An electric actuator pushes through this rod, which slides in and out of a wet machine. A 10 mm drive screw runs inside it.

- Front end: a threaded socket. Rear end: a piston. Their shoulders are 132.5 mm apart. Both have the same nose, 20 mm long: a 17.18 mm spigot for the first 4 mm, then M17 × 1 from 6 mm on.
- Guide: a bronze bush of 20.00 mm bore, with a nitrile wiper and a felt ring ahead of it.
- Loads: 290 N along the axis; 20 N sideways at the tip, which gives at most 2.7 N m at the bush; 20 N m when the threads are tightened.
- 5 million double strokes at up to 200 mm/s, in coolant and wash water.

The screw needs a hollow rod, so I start from 304 stainless tube, which also stands the water. The bore is 15 mm and leaves 2.5 mm round the screw.

Each end gets a 17.2 H7 register, 4.5 deep, that centres the nose; then M17 × 1 down to 21 and a 2 mm relief, so the 20 mm nose never bottoms. Past the entry chamfers, the wall is thinnest at the register and the relief: (19.92 − 17.2) / 2 = 1.36 mm. The section there resists with 345 mm³, so 2.7 N m gives 8 MPa. Tightening asks more: 20 N m twists the section with 29 MPa, and the thread's pull of about 6 kN presses the register's 79 mm² with about 75 MPa and the end face, which the chamfers narrow to 44 mm², with about 135 MPa. 304 yields at about 205 MPa, so strength is no issue.

The surface is what has to last. I grind the outside centreless to 19.92 and add 15 µm of hard chrome, which makes 19.95, a running fit in the bush. The ends are plugged during plating, so the registers and threads keep their size. Small chamfers, 0.3 mm, break the outer edges at the joints.

The part in CadQuery (millimetres):

```python
"""Rod."""

import cadquery as cq

STROKE = 100
OVERTRAVEL = 2  # from each end of the stroke to its bumper
EXTENSION = 82.5  # how far the rod stands out from its origin
TIP_AT_ORIGIN = 14.5  # ahead of the body
RELIEF_W = 2
EDGE = 0.3
ROD_D = 20
ROD_COVER_X = 4
ROD_COVER_L = 21.5
FRONT_SEAT_L = ROD_COVER_X + ROD_COVER_L
BUMPER_T = 3
ROD_GROUND_D = ROD_D - 0.08  # 20 f8 once it is chromed
ROD_BORE = 15
ROD_M, ROD_THREAD_END = 17, 21  # M17 x 1 in both ends
REGISTER_D = 17.2
REGISTER_DEPTH = 4.5
SOCKET_L = 12.5
TIP_X = -TIP_AT_ORIGIN - EXTENSION
PISTON_X = FRONT_SEAT_L + BUMPER_T + OVERTRAVEL + STROKE - EXTENSION
ROD_L = PISTON_X - TIP_X - SOCKET_L


def turned(outline):
    """A solid of revolution about z from (diameter, z) corners."""
    return (
        cq.Workplane("XZ")
        .polyline([(d / 2, z) for d, z in outline])
        .close()
        .revolve(360, (0, 0), (0, 1))
    )


step, relief = (REGISTER_D - ROD_M) / 2, ROD_THREAD_END + RELIEF_W
rod = (
    cq.Workplane("XY")
    .circle(ROD_GROUND_D / 2)
    .extrude(ROD_L)
    .edges("%CIRCLE")
    .chamfer(EDGE)
    .faces(">Z")
    .workplane(origin=(0, 0, ROD_L))
    .hole(ROD_BORE)
)

# each end: lead-in, register, thread and relief
end = turned([
    (0, 0),
    (REGISTER_D + 2 * EDGE, 0),
    (REGISTER_D, EDGE),
    (REGISTER_D, REGISTER_DEPTH),
    (ROD_M, REGISTER_DEPTH + step),
    (ROD_M, ROD_THREAD_END),
    (REGISTER_D, ROD_THREAD_END),
    (REGISTER_D, relief),
    (0, relief),
])
rod = rod.cut(end).cut(end.mirror("XY", (0, 0, ROD_L / 2)))

result = rod
```
